Between a diesel engine's front support and each of its two rubber mounts goes a foot that passes on up to 6.9 kN. The mount's steel top measures 88 mm along the engine by 124 mm across, with an M16 thread 25 mm deep in its centre for an M16 x 40 bolt whose flange is 35 mm in diameter; the support is an upright 20 mm steel plate that runs across the engine, its lower edge 20 mm above the mount's top and its faces 34 and 54 mm behind the bolt's axis. The engine bay is damp and oily, and 300 engines a year need 600 feet.

The load goes up beside the bolt, not over it, so the foot works as a short cantilever. A laser-cut square of S235, 130 x 130 x 20 mm, does this without a fold; it is welded to the upright and painted with it.

The 20 mm thickness fills the space between mount and upright, and leaves 20 mm of the bolt in the mount's thread. Bending at the upright's face is 6,900 x 34 / (130 x 20² / 6) = 27 MPa, well below the yield, which for S235 of this thickness is 225.

At 130 mm the plate covers the whole mount top and still runs 11 mm past the upright's back, so there is a ledge for a weld on both sides. The bolt's flange stays 16 mm clear of the upright, which leaves room for the front weld.

The 17.5 mm hole is central, so the foot fits either side and any way round. Its corners are rounded to 8 mm.

The part in build123d (millimetres):

```python
"""Front engine foot."""

from build123d import *

X, Y, Z = Vector(1, 0, 0), Vector(0, 1, 0), Vector(0, 0, 1)
CUT = Mode.SUBTRACT
CLEAR = {4: 4.5, 5: 5.5, 6: 6.6, 8: 9, 10: 11, 12: 13.5, 16: 17.5}  # clearance hole by thread
FOOT_T = 20


def mid(span):
    return sum(span) / 2


def size(span):
    return span[1] - span[0]


def about(width, centre=0):
    return centre - width / 2, centre + width / 2


def across(way, level):
    """The sketch plane square to X (y, z), Y (x, z) or Z (x, y)."""
    return Plane.YZ.offset(level) if way == X else Plane.XZ.offset(-level) if way == Y else Plane.XY.offset(level)


def pads(points, w, h, way, span, r=0, mode=Mode.ADD):
    """Rectangles about the points, extruded over the span."""
    with BuildSketch(across(way, min(span))) as outline:
        with Locations(*points):
            RectangleRounded(w, h, r) if r else Rectangle(w, h)
    extrude(outline.sketch, abs(size(span)), dir=way, mode=mode)


def block(xs, ys, zs, r=0, mode=Mode.ADD):
    pads([(mid(xs), mid(ys))], abs(size(xs)), abs(size(ys)), Z, zs, r, mode)


def rods(points, way, d, length, mode=Mode.ADD):
    with Locations(*[Plane(p, z_dir=way) for p in points]):
        Cylinder(d / 2, length, align=(Align.CENTER, Align.CENTER, Align.MIN), mode=mode)


def drill(points, way, d, depth):
    rods(points, way, d, depth, CUT)


w = 130
h = 130
t = FOOT_T
holes = [(0, 0)]
d = CLEAR[16]
r = 8

with BuildPart() as plate:
    block(about(w), about(h), (0, t), r)
    if holes:
        drill(holes, Z, d, t)

result = plate.part
```
